We need a panel that holds the connectors where a control cabinet's cables plug into a machine's floor track; 40 a year. It stands on a cast cross beam, 37 mm wide along the track, with M6 threads on its centre line at x = -185 and +15 from the track's middle. The bed's walls stand at x = ±228, and a drive passes 140 above the beam. It takes twelve M23, two M40 and one M12 round connectors, whose flanges are 8 larger than their threads and whose nuts measure 34, 53 and 21 across corners. An M8 earth bolt goes on it too. Plugs come in along the track and may be pushed or pulled with 200 N; chips and some coolant get in.

Fifteen connectors don't fit in one row between the walls, so they stand in two staggered rows, 41 and 99 mm above the beam. Neighbours in a row are at least 43 apart, which clears the M23 nuts, and the M40 pair sits where the spacing is wider.

The panel is an L of 3 mm mild steel, laser-cut with all its holes, bent once and powder-coated. It is 444 wide, which leaves 6 to each wall, and 134 high, 6 under the drive. The foot is 40 deep, just over the beam's width, and has two 6.6 holes over the threads. Both lie under connectors, so the panel is screwed down before the connectors go in.

A pull of 200 N on the upper row bends the upright sheet most at the lower row, where the holes leave 250 of its width: 200 × 58 / (250 × 3² / 6) = 31 MPa, so it needs no gussets. The earth bolt's 9 mm hole is at x = 205, level between the rows, where its lug stays clear of the plugs. Powder coat insulates, so a seat 20 across is masked round this hole on the plugs' side, and the lug sits there on bare steel, with a toothed washer under it.

CAD program (CadQuery, mm):

```python
"""Connector panel."""

import cadquery as cq

SHEET, BEND_R = 3, 3
CLEARANCE = {3: 3.4, 4: 4.5, 5: 5.5, 6: 6.6, 8: 9, 10: 11, 12: 13.5, 16: 17.5, 20: 22}

CHAIN_X, CHAIN_SCREWS, CHAIN_M = -85, [(-100, 0), (100, 0)], 6
EARTH_PANEL, EARTH_M = 205, 8
MOTOR_CABLE = {"Track": 14, "A1": 14, "A2": 18, "A3": 14, "A4": 10, "A5": 10, "A6": 10}
CABLE_D = {name: MOTOR_CABLE.get(name[:-1].strip(), 8) for name in ("A1a", "A1b", "trunk", "A2b", "A2a", "A3b", "A3a", "A4a", "A4b", "A5a", "A5b", "A6a", "A6b", "Track a", "Track b")}
LANE_W = [d + 2 for d in CABLE_D.values()]
LANE = {name: sum(LANE_W[:k]) + (LANE_W[k] - sum(LANE_W)) / 2 for k, name in enumerate(CABLE_D)}  # side by side along x
SOCKETS = {name: (1.8 * x, 29 if k % 2 else -29, {18: 40, 8: 12}.get(CABLE_D[name], 23)) for k, (name, x) in enumerate(LANE.items())}  # x, y, thread

# takes the cabinet's plugs
PANEL_W, PANEL_H, PANEL_Y = 444, 134, -20
PANEL_FOOT, PANEL_MIDDLE = 20, 70
PANEL_SCREWS = [(CHAIN_X + x, y) for x, y in CHAIN_SCREWS]


def make_connector_panel():
    inside = PANEL_Y + SHEET
    panel = (
        cq.Workplane("YZ")
        .polyline([
            (PANEL_Y, PANEL_H),
            (PANEL_Y, 0),
            (PANEL_FOOT, 0),
            (PANEL_FOOT, SHEET),
            (inside, SHEET),
            (inside, PANEL_H),
        ])
        .close()
        .extrude(PANEL_W / 2, both=True)
        .edges(cq.selectors.NearestToPointSelector((0, PANEL_Y, 0)))
        .fillet(BEND_R + SHEET)
        .edges(cq.selectors.NearestToPointSelector((0, inside, SHEET)))
        .fillet(BEND_R)
    )

    face = cq.Workplane("XZ", origin=(0, inside + 1, PANEL_MIDDLE))
    for x, y, m in SOCKETS.values():
        panel = panel.cut(face.center(x, y).circle((m + 0.5) / 2).extrude(SHEET + 2))

    screws = (
        cq.Workplane("XY", origin=(0, 0, -1))
        .pushPoints(PANEL_SCREWS)
        .circle(CLEARANCE[CHAIN_M] / 2)
        .extrude(SHEET + 2)
    )
    earth = face.center(EARTH_PANEL, 0).circle(CLEARANCE[EARTH_M] / 2).extrude(SHEET + 2)
    return panel.cut(screws).cut(earth)


result = make_connector_panel()
```
